Design the wheel body that carries the rubber tyre of a robot vacuum's drive. Positions in mm are along the axle from the wheel's middle plane, positive toward the gearbox.

- Tyre: 65 outside, 18 wide, bore 55.9 as moulded; it is stretched on and must not creep.
- Axle: steel, 3.6 mm, from −8.5 to 1.5, knurled between −7.5 and 1; then it steps up to 4 mm.
- Bearing: a bush with a 10 mm flange, its face at 2, stands in a boss 11.6 across that reaches from the gearbox to 3. The wheel must take thrust against this flange.
- The gearbox wall is at 10. It is 30 wide, rounded about the axle. On it a gear pin's boss, 5 across and 16 from the axle, reaches to 5.8.
- Load 14 N, peak torque 0.33 N m; dust, hair and damp floors.
- Number needed: 200,000 a year.

The bearing boss reaches to within 3 mm of the middle plane, so the wheel has to be a cup, open toward the gearbox. A 2 mm disc closes the far side and keeps hair out there. The mouth toward the gearbox is 53 mm across and the gearbox covers only 30 mm of its width, so hair can still get in on that side and has to be cleared from the hub. The hub, 8 mm across, ends at 1.7, which leaves 0.3 mm to the bush's flange for thrust.

The rim is 57 mm at its crown, so the tyre is stretched by 1.1 mm. Both halves fall away by 0.3 toward the faces, which gives draft from a parting at the crown. Six small lugs stand 0.6 proud and bite into the rubber against creep.

The bore is 3.56 mm, a press fit on the knurl, which is not modelled. Peak torque shears it with 0.33 N m / 1.8 mm = 183 N, about 2 MPa over 8.5 mm of knurl, which ABS can hold. Six ribs, 1.2 mm thick, carry load from hub to rim without thick sections. It is injection-moulded in one shot.

The model, in build123d:

```python
"""Wheel."""

import functools
import math
from build123d import *

WALL = 2
DRAFT = 0.7
CORNER = 1
TRACK = 230
WHEEL_D = 65
WHEEL_W = 18
TYRE_T = 4
ARM_X = 125
AXLE_END_D = 3.6
AXLE_STEP = -8.5


def polar(radius, angle, about=(0, 0)):
    return about[0] + radius * math.cos(math.radians(angle)), about[1] + radius * math.sin(math.radians(angle))


def disc(at, d):
    return lambda inset: Wire.make_circle(d / 2 - inset, Plane((*at, 0)))


def slot(a, b, d):
    way = math.degrees(math.atan2(b[1] - a[1], b[0] - a[0]))

    def outline(inset):
        near, far = ([polar(d / 2 - inset, way + turn + k, end) for k in (-90, 0, 90)] for end, turn in ((a, 180), (b, 0)))
        return Wire([Edge.make_three_point_arc(*near), Edge.make_line(near[2], far[0]), Edge.make_three_point_arc(*far), Edge.make_line(far[2], near[0])])
    return outline


def lofted(plan, levels, on=Plane.XY):
    """A solid through a plan at (height, inset) levels."""
    return Solid.make_loft([plan(inset).moved(on.location * Pos(Z=z)) for z, inset in sorted(levels)], ruled=True)


def drafted(plan, start, end, inset=0, draft=DRAFT, on=Plane.XY):
    """A plan drawn from one height to another; it narrows on the way, or widens if the draft is negative."""
    return lofted(plan, [(start, inset), (end, inset + abs(end - start) * math.tan(math.radians(draft)))], on)


def pad(plans, start, end, inset=0, draft=DRAFT, on=Plane.XY, within=None, mode=Mode.ADD):
    solids = [drafted(plan, start, end, inset, draft, on) for plan in (plans if isinstance(plans, list) else [plans])]
    add([solid & within for solid in solids] if within else solids, mode=mode)


pocket = functools.partial(pad, mode=Mode.SUBTRACT)


def holes(points, d, mouth, end, lead=0.3, on=Plane.XY, draft=0):
    """Plain holes with a lead-in chamfer, or a countersink, at the mouth; they taper only if a draft is given."""
    bottom = (end, abs(end - mouth) * math.tan(math.radians(draft)))
    levels = [(mouth, -lead), (mouth + math.copysign(lead, end - mouth), 0), bottom] if lead else [(mouth, 0), bottom]
    add([lofted(disc(at, d), levels, on) for at in points], mode=Mode.SUBTRACT)


def corners(solid, inside, where):
    """The inside or the outside corners of a solid, at which its faces turn by more than 50 degrees; where chooses them by their middles."""
    sides = {}
    for face in solid.faces():
        for edge in face.edges().filter_by(lambda edge: edge.length > 0.01 and where(edge @ 0.5)):
            sides.setdefault(edge, []).append((face.normal_at(edge @ 0.5), edge % 0.5))
    turns = {edge: near[0][0].cross(near[1][0]).dot(near[0][1]) for edge, near in sides.items() if len(near) == 2 and near[0][0].get_angle(near[1][0]) > 50}
    return [edge for edge, turn in turns.items() if (turn < 0) == inside]


def blend(piece, radius, where=lambda at: True):
    """Rounds inside corners of the piece that is being built."""
    fillet(corners(piece.part, True, where), radius)


def level(*heights):
    return lambda at: any(abs(at.Z - z) < 0.01 for z in heights)


rim, hub_end = WHEEL_D - 2 * TYRE_T, AXLE_STEP + 0.2 + ARM_X - TRACK / 2
with BuildPart() as wheel:
    add(lofted(disc((0, 0), rim), [(-WHEEL_W / 2, 0.3), (0, 0), (WHEEL_W / 2, 0.3)]))
    pocket(disc((0, 0), rim - 2 * WALL), WHEEL_W / 2, -WHEEL_W / 2 + WALL)
    pad(disc((0, 0), 8), hub_end, -WHEEL_W / 2 + 1, draft=-DRAFT)
    blend(wheel, CORNER, level(WALL - WHEEL_W / 2))
    pad([slot(polar(3.6, k * 60), polar(rim / 2 - 1.6, k * 60), 1.2) for k in range(6)], 0, -WHEEL_W / 2 + 1, draft=-DRAFT)
    add([lofted(disc(polar(rim / 2 - 0.5, 30 + k * 60), 2.2), [(-4, 0.7), (0, 0), (4, 0.7)]) for k in range(6)])  # lugs that bite into the tyre
    holes([(0, 0)], AXLE_END_D - 0.04, hub_end, -WHEEL_W / 2)

result = wheel.part
```
